- Holds a drip pan and a candle above the base bar of a candle stand.
- Datum: top face of the bar, which is 5 mm thick and has a 6.2 mm hole for this part. There are 29 mm free below the bar.
- The pan's floor is 2 mm thick, with a 5.2 mm centre hole. Its underside must sit 35 mm above the datum, square to the axis.
- The candle is soft wax, 50 mm across and 60 mm tall, with its wick on the axis. It must stand upright and not slide off when the stand is carried.
- The flame should go out before it reaches the pan.
- Someone pressing a candle home pushes down with up to 100 N.
- Both joints are permanent, and wax must not leak at the pan.
- Needed: 200 a year.

One turned piece does three jobs: column, pan seat and candle spike. It is S235 from 8 mm round bar, which welds readily to bar and pan.

The column is 35 mm long with a shoulder at each end, so the pan's height and squareness come from the lathe. Below, a 6 mm tenon passes through the bar and stands 3 mm proud for a weld. Above, a 5 mm spike goes through the pan, and the 8 mm shoulder carries the floor. At 100 N the shoulder's ring of 29 mm² sees 3.4 MPa.

The spike rises 25 mm above the pan. Its last 12 mm taper to a 1 mm tip that enters the wax. The wick ends on that tip, so the flame dies well above the pan. The price is that the last wax stays unburnt.

CAD program (FreeCAD, mm):

```python
"""Pan stem."""

import FreeCAD as App
import Part
from FreeCAD import Vector

PAN_T = 2
STEM_D, STEM_H = 8, 35
TENON_D, TENON_L = 6, 8
SPIKE_D, SPIKE_H, SPIKE_POINT, SPIKE_TIP_D = 5, 25, 12, 1  # the wick ends on its point

spike_top = STEM_H + PAN_T + SPIKE_H
point_z = spike_top - SPIKE_POINT

tenon = Part.makeCylinder(TENON_D / 2, TENON_L, Vector(0, 0, -TENON_L))
stem = Part.makeCylinder(STEM_D / 2, STEM_H)
spike = Part.makeCylinder(SPIKE_D / 2, point_z - STEM_H, Vector(0, 0, STEM_H))
point = Part.makeCone(SPIKE_D / 2, SPIKE_TIP_D / 2, SPIKE_POINT, Vector(0, 0, point_z))

result = tenon.multiFuse([stem, spike, point]).removeSplitter()
Part.show(result)
```
